- The upright conductor of a small rod antenna on a satellite's deck.
- Datum: the deck's face. A foot 6 mm thick stands on it; the conductor starts on the foot and ends under a cap, 606 mm from the deck.
- A ground disc, 3 mm thick with a 25.4 mm hole, is welded round it 130 mm from the deck.
- Foot and cap are turned to suit the conductor, and are welded to it. The metal path to the deck earths the antenna.
- The feed cable joins the conductor's side 24 mm from the deck, where it faces the middle of the group of four.
- Load: its own weight at 1.5 g sideways during launch.
- Sunlight, vacuum and wide temperature swings.
- Yearly need: four.

This is a length of 25 x 2 mm 6061-T6 tube, sawn square at 600 mm, with a vent and an M3 hole through one wall. The disc's hole sets the outside diameter and leaves 0.2 mm a side for the weld.

A solid bar would also conduct, but it would weigh 0.80 kg against 0.23 kg for the tube. Mass at the end of a cantilever is what loads the foot. The tube's own weight at 1.5 g is 3.4 N, or about 1 N m at the foot, so strength does not decide the wall. Two millimetres is enough to weld to the 3 mm disc.

The open ends take plugs on the foot and cap, which centre both for welding. Neither is bored through. The tube's two holes are in the side that faces the middle of the group.

The first is a vent. Without it the last weld shuts the air in, and the heated air blows out through the molten metal. It is 3 mm, 60 mm from the deck (54 mm from the tube's lower end), and is drilled before welding. That is clear of the foot's plug, which ends 36 mm from the deck, and of the disc.

The second is for the feed cable, which without it has nothing to hold it. It is M3, 24 mm from the deck (18 mm from the tube's lower end), for a screw and a cable lug. The 2 mm wall alone holds only four turns of thread, so the hole is drilled and tapped once the foot is welded on, 8 mm deep, through the wall into the foot's plug. The foot's designer is asked to show the last 5.8 mm of this thread in the plug. The foot's own screw hole, from below, ends 20 mm from the deck, 2.5 mm short of it.

CAD program (OpenSCAD, mm):

```openscad
// Whip. z = 0 is the tube's lower end, on the foot, 6 mm from the deck's face; +z points away from the deck.

$fn = 96;

ROD_WALL = 2;
ROD_FOOT = 6;
WHIP_HOLES = [[3, 24], [3, 60]]; // diameter, and height from the deck: M3 for the feed cable's lug, tapped on into the welded foot's plug; and the vent, drilled before welding
WHIP_D = 25;
WHIP_L = 600;
eps = 0.01;

module tube(d, wall, length) {
    difference() {
        cylinder(d = d, h = length);
        translate([0, 0, -eps])
            cylinder(d = d - 2 * wall, h = length + 2 * eps);
    }
}

difference() {
    tube(WHIP_D, ROD_WALL, WHIP_L);
    for (hole = WHIP_HOLES) // through one wall, on the side that faces the middle of the group
        translate([0, 0, hole[1] - ROD_FOOT])
            rotate([0, 90, 0])
                cylinder(d = hole[0], h = WHIP_D);
}
```
